Two cable leads, each a bundle of loose wires 5 mm thick, pass through the hollow shaft of a robot's forearm drive. That shaft spins at up to 2,800 rpm, and the leads must never touch it.

Measure from the outer face of the collar that turns with the forearm, going inward. The collar has a 17 mm bore, 15 mm long, and two M3 threads on a 25 mm circle in its face. The spinning shaft has a 19 mm bore from 18 to 69 mm. A pulley and its screw heads go on to 81 mm. In front of the collar there is a round space of 42 mm.

The leads twist by 180° each way. Their largest plug, 10.2 x 7.2 mm, has to go through beside the other lead, whose thickest strand is a 2.7 mm data cable. No grease can be added later. One per robot, 1,000 a year.

The guard has to fit inside 19 mm without touching and still pass a plug whose diagonal is 12.5 mm. A bore of 14 and an outside of 16.8 do both. Pushed to one side, the plug leaves 4.6 mm beside its long face, and the other lead's loose wires flatten into that. The wall is 1.4 mm, and 1.1 mm of air stays all round to the spinning shaft.

Acetal suits it: the leads slide on it dry as they twist, and it turns well from rod.

The tube reaches 90 mm inward, 9 mm past the last screw heads on the pulley, so the leads are clear of everything that spins before they spread out. The flange, screwed flat to the collar's face, holds it straight: the collar's bore alone, with 0.2 mm of play over 15 mm, would let the inner end stray by about 1.1 mm.

A flange 2 mm thick and 33 across takes the two M3 screws. Their heads reach out to 30.7 mm, so they lie fully on it. Both ends of the bore are chamfered by 1 mm, as the leads bend there.

CAD program (build123d, mm):

```python
"""Forearm sleeve."""

import math
from collections import namedtuple
from build123d import *

X, Y, Z = Vector(1, 0, 0), Vector(0, 1, 0), Vector(0, 0, 1)
Holes = namedtuple("Holes", "name way points d depth kind")  # kind: drill, sink, ream, ream through, tap, tap through


def ring(centre, axis, pcd, count, start=0):
    """Points evenly spaced on a bolt circle about X, Y or Z."""
    u, v = (Y, Z) if axis == X else (X, Z) if axis == Y else (X, Y)
    turns = [math.radians(start + 360 * k / count) for k in range(count)]
    return [Vector(centre) + (u * math.cos(t) + v * math.sin(t)) * (pcd / 2) for t in turns]


PITCH = {3: 0.5, 4: 0.7, 5: 0.8, 6: 1, 8: 1.25}
CLEAR = {3: 3.4, 4: 4.5, 5: 5.5, 6: 6.6}
TUBE_D, TUBE_BORE, TUBE_L, TUBE_FLANGE, TUBE_PCD = 17, 14, 90, 33, 25  # TUBE_D is the collar's bore, and the tube is 0.2 thinner; a lead's plug passes the tube beside the other lead


def facing(way, at=(0, 0, 0)):
    """The plane through at that looks along way; its x is the piece's x, or y if it looks along x."""
    return Plane(origin=at, x_dir=Y if abs(way.X) > 0.999 else X - way * way.X, z_dir=way)


def turned(*points, mode=Mode.ADD):
    """A body of revolution about z from its (radius, z) corners; a third number rounds a corner."""
    half = Face(Wire.make_polygon([(r, 0, z) for r, z, *_ in points]))
    for r, z, blend in (corner for corner in points if len(corner) == 3):
        half = half.fillet_2d(blend, half.vertices().sort_by_distance((r, 0, z))[:1])
    revolve(half, Axis.Z, mode=mode)


def pilot_hole(holes):
    """Diameter and depth of the drill that goes before a tap or a reamer."""
    if holes.kind.startswith("ream"):
        return holes.d - 0.2, holes.depth + 1
    return holes.d - PITCH[holes.d], holes.depth + 3 * PITCH[holes.d]


def drill(*patterns):
    rooms = []
    for holes in patterns:
        r, floor = holes.d / 2, [(0, -holes.depth)]
        if holes.kind in ("tap", "ream"):
            d, depth = pilot_hole(holes)
            floor = [(d / 2, -holes.depth), (d / 2, -depth), (0, -depth - d / 2 * math.tan(math.radians(20)))]
        with BuildPart(mode=Mode.PRIVATE) as room:
            turned((0, 0), (r, 0), (r, -holes.depth), *floor)
        rooms += [facing(holes.way, p) * room.part for p in holes.points]
    add(rooms, mode=Mode.SUBTRACT)


TUBE_OUTSIDE = [(TUBE_D / 2 - 0.1, TUBE_L), (TUBE_D / 2 - 0.1, 0), (TUBE_FLANGE / 2, 0), (TUBE_FLANGE / 2, -2)]
TUBE_HOLES = Holes("flange screws", -Z, ring(-Z * 2, Z, TUBE_PCD, 2), CLEAR[3], 2, "drill")

r = TUBE_BORE / 2
with BuildPart() as sleeve:
    turned(*TUBE_OUTSIDE, (r + 1, -2), (r, -1), (r, TUBE_L - 1), (r + 1, TUBE_L))
    drill(TUBE_HOLES)

result = sleeve.part
```
